The operator's console sits on the head of a lifting arm. This piece carries its small air valves on the two upright side plates.

Datum: the head's upright hinge axis, x forward.
- The side plates are 8 mm thick, with level top edges centred at y = ±38. Each has M4 threads at x = -26 and 16, which take hexagon spacers with 10 mm studs.
- The valve bank stands on top and covers x = -23 to 56, y = ±25. Its M3 threads, 7 deep, lie at y = ±18 and x = -14, 7.5, 29 and 47. Screws are M3 x 8 from below, with at least 4 mm engaged.
- A 4 mm air line in an 8 mm grommet passes at (47, 35).
- The valves weigh 0.2 kg; a hand may lean on the front end with 50 N.
- Hands pass the edges. Forty a year.

Everything mounts flat and from above or below, so this is a flat sheet with holes. It is laser cut, tumbled to take off the sharp edges and powder coated.

I use 5052 aluminium, 3 mm thick. The M3 x 8 screws then have 5 mm in the valves, and the spacers' studs reach 7 mm into the side plates. The front overhangs the last spacers by 44 mm. With 50 N on the valves' front end, 40 mm out, the bending stress is about 17 MPa across the spacers' holes.

The outline runs from x = -32 to 60 and 44 mm to each side. That covers the side plates by 2 mm and leaves 4 mm in front of the valve bank. The front corners, which the hand meets, have 10 mm radii; the back ones have 4 mm.

Clearance holes are 4.5 mm for M4 and 3.4 mm for M3.

The model, in CadQuery:

```python
"""Console floor."""

import cadquery as cq

CLEAR = {3: 3.4, 4: 4.5, 5: 5.5, 6: 6.6, 8: 9, 10: 11, 12: 13.5, 16: 17.5}
KNUCKLE_W = 68
SIDE_T = 8
CONSOLE_W = 84
CONSOLE_BACK = -32
FLOOR_T = 3
STANDOFF_X = (-26, 16)
SET_X, VALVE_SCREW_Y = (-14, 29), 18
VALVE_W = 18
SUPPLY_X = sum(SET_X) / 2
START_X = SET_X[1] + VALVE_W
TUBE_HOLE = (START_X, 35)
TUBE_HOLE_D = 8
SIDES = (1, -1)
STANDOFFS = [(x, s * (KNUCKLE_W + SIDE_T) / 2) for x in STANDOFF_X for s in SIDES]
VALVE_SCREWS = [(x, s * VALVE_SCREW_Y) for x in (*SET_X, SUPPLY_X, START_X) for s in SIDES]


def console_plate(front, corner):
    w = CONSOLE_W / 2 + 2
    return (
        cq.Workplane("XY")
        .box(front - CONSOLE_BACK, 2 * w, FLOOR_T, centered=(False, True, False))
        .translate((CONSOLE_BACK, 0, 0))
        .edges("|Z and <X")
        .fillet(4)
        .edges("|Z and >X")
        .fillet(corner)
    )


result = (
    console_plate(60, 10)
    .faces(">Z")
    .workplane(origin=(0, 0, 0))
    .pushPoints(STANDOFFS)
    .hole(CLEAR[4])
    .pushPoints(VALVE_SCREWS)
    .hole(CLEAR[3])
    .pushPoints([TUBE_HOLE])
    .hole(TUBE_HOLE_D)
)
```
